The moving bumper of a round floor robot is lowered over a ledge of the chassis. This part goes under the ledge and keeps the bumper on.

Datum: the floor under the robot's centre, y to the rear, z up, mm.

- Bumper: radius 150 about (0, −3), lower edge at z 24. Six lugs with 1.75 holes at radius 145.8, at ±10°, ±46.4° and ±87.7° from the nose.
- Ledge: underside z 24.3, out to radius 145 about the datum. Below it the chassis skin has radius 138.6.
- Travel: 4 back, up to 2.2 aside.
- Sensor pods, 28.4 × 11.4, hang to z 16 at (0, −136.6) and, turned 59°, at (±111.7, −82.1).
- The fixed body begins on a line from (±120, 0), running back 0.33 per mm outward.
- It holds the bumper's 75 g when the robot is turned over.

Needed: 60,000 a year.

Little force but a long, curved path: a flat moulded ABS strip does it, 2.8 mm thick, in an open-and-shut tool.

It follows the bumper from radius 141 to 149.8. The inner edge is set by the bumper's travel. Beside the nose sensor it lies 141 + 3 = 144 mm out, and 140 mm when the bumper is pushed in, clear of the skin at 138.6. The flanks are tighter: 2.2 mm aside brings the edge to 141 − 2.2 = 138.8 mm, just 0.2 mm off the skin, so it can't lie further in. When the bumper is out, it still reaches 1 mm under the ledge at the nose, and more toward the flanks.

The sensor pods stand in its way. Three notches are cut to the outline that each pod sweeps over the whole travel, with 0.5 mm to spare. At the nose that leaves 5 mm of strip. The side notches bite deeper: at their front ends just 1.1 mm is left at the underside and 2.1 mm at the top. Screwed on at both sides of it, this neck carries the small load, but on a loose strip about half a newton at the end bends it for good. The strip must be ejected evenly and lie in a tray until it is fitted.

The ends stop 6 mm ahead of the fixed body, so 2 mm remain at full stroke. Six screws enter the lugs; their heads bear on 1.4 mm seats in recesses. Four shallow grooves cross the underside.

CAD program (FreeCAD, mm):

```python
"""Bumper strip."""

import math
import FreeCAD as App
import Part
from FreeCAD import Vector

SIDES = (1, -1)  # left, right
BODY_R = 150
SEAM_Z = 29  # chassis to top shell
GAP_X, GAP_SLOPE = 120, 0.33  # the slanted gap between bumper and body starts on the axle line
SMALL = dict(head=4.2, clear=2.4)
BUMPER_Y = -3
BUMPER_TRAVEL = 4
BUMPER_Z = 24
BUMPER_ARC, BUMPER_GAP = 86.5, 6  # degrees each way before it runs out straight
BUMPER_FLOAT = [(0, 0), (2.2, 1), (2.2, 2.5), (0.9, BUMPER_TRAVEL)]  # aside and back: where a hit can push it
STRIP_R, STRIP_Z, STRIP_SEAT, STRIP_SEAMS = 141, 21.2, 22.6, (21, 73)
LUG_R = 145.8
LUG_ANGLES = (10, 46.4, 87.7)
CLIFFS = [(0, -136.6, 0), (111.7, -82.1, 59), (-111.7, -82.1, -59)]  # x, y, heading
SENSOR = (25, 8)

UP = Vector(0, 0, 1)


def sin(degrees):
    return math.sin(math.radians(degrees))


def cos(degrees):
    return math.cos(math.radians(degrees))


def polar(radius, heading, about=(0, 0)):
    """A place by its heading from the nose toward the left."""
    return about[0] + radius * sin(heading), about[1] - radius * cos(heading)


def outline(*points):
    """A polygon."""
    return Part.Face(Part.makePolygon([*points, points[0]]))


def hull(*circles):
    """The outline that a band takes round circles (x, y, radius)."""
    runs = {}
    for a in circles:
        for b in circles:
            span = math.dist(a[:2], b[:2])
            if span > abs(a[2] - b[2]):
                way = math.degrees(math.atan2(b[1] - a[1], b[0] - a[0]) - math.acos((a[2] - b[2]) / span))
                reach = [c[0] * cos(way) + c[1] * sin(way) + c[2] for c in (a, *circles)]
                if max(reach) < reach[0] + 1e-6:
                    runs.setdefault(round(way, 4) % 360, []).append((span, way % 360, a, b))
    runs = [max(runs[way])[1:] for way in sorted(runs)]
    on = lambda c, way: Vector(c[0] + c[2] * cos(way), c[1] + c[2] * sin(way), 0)
    edges = []
    for (way, a, b), (following, _, _) in zip(runs, runs[1:] + runs[:1]):
        edges.append(Part.LineSegment(on(a, way), on(b, way)).toShape())
        edges.append(Part.Arc(on(b, way), on(b, way + (following - way) % 360 / 2), on(b, following)).toShape())
    return Part.Face(Part.Wire(edges))


def bore(diameter, z0, z1, *places):
    return [Part.makeCylinder(diameter / 2, z1 - z0, Vector(x, y, z0)) for x, y in places]


LUGS = [polar(LUG_R, s * a, (0, BUMPER_Y)) for a in LUG_ANGLES for s in SIDES]


def behind_gap(shift):
    """The plan of all that lies behind the bumper's gap."""
    half = [(GAP_X, shift), (GAP_X + 60, shift + 60 * GAP_SLOPE), (GAP_X + 60, 200)]
    return outline(*[Vector(x, y, 0) for x, y in half], *[Vector(-x, y, 0) for x, y in half[::-1]])


def bumper_shifts():
    """The corners of the field in which the bumper floats."""
    return sorted({(s * aside, back) for aside, back in BUMPER_FLOAT for s in SIDES})


def cliff_frame(cliff):
    return App.Placement(Vector(cliff[0], cliff[1], 0), App.Rotation(UP, cliff[2]))


def bumper_sweep(*profile):
    """A profile (radius, z) carried round the nose and on along both tangents."""
    centre = Vector(0, BUMPER_Y, 0)
    end = outline(*[Vector(r, BUMPER_Y, z) for r, z in profile]).rotated(centre, UP, BUMPER_ARC - 90)
    arc = end.revolve(centre, Vector(0, 0, -1), 2 * BUMPER_ARC)
    tail = end.extrude(Vector(cos(BUMPER_ARC), sin(BUMPER_ARC), 0) * 25)
    return arc.fuse([tail, tail.mirror(Vector(0, 0, 0), Vector(1, 0, 0))]).removeSplitter()


def bumper_end():
    return behind_gap(-BUMPER_GAP).extrude(Vector(0, 0, 120))


def make_bumper_strip():
    strip = bumper_sweep((STRIP_R, BUMPER_Z), (STRIP_R, STRIP_Z + 0.8), (STRIP_R + 0.8, STRIP_Z), (BODY_R - 1.2, STRIP_Z), (BODY_R - 0.2, BUMPER_Z))
    strip = strip.cut(bumper_end())
    for cliff in CLIFFS:  # room for the cliff sensors over the whole stroke
        frame = cliff_frame(cliff)
        corners = [frame.multVec(Vector(a * (SENSOR[0] / 2 - 0.8), b * (SENSOR[1] / 2 - 0.8), 0)) for a in SIDES for b in SIDES]
        room = hull(*[(p.x - aside, p.y - back, 3) for p in corners for aside, back in bumper_shifts()])
        strip = strip.cut(room.extrude(Vector(0, 0, SEAM_Z)))
    for hole in bore(SMALL["head"] + 0.4, 0, STRIP_SEAT, *LUGS) + bore(SMALL["clear"], 0, SEAM_Z, *LUGS):
        strip = strip.cut(hole)
    for heading in STRIP_SEAMS:  # shallow grooves across the underside
        for s in SIDES:
            groove = Part.makeBox(1, BODY_R - STRIP_R + 2, STRIP_Z + 0.4, Vector(-0.5, -BODY_R - 1, 0))
            groove.Placement = App.Placement(Vector(0, BUMPER_Y, 0), App.Rotation(UP, s * heading)) * groove.Placement
            strip = strip.cut(groove)
    return strip.removeSplitter()


result = make_bumper_strip()
Part.show(result)
```
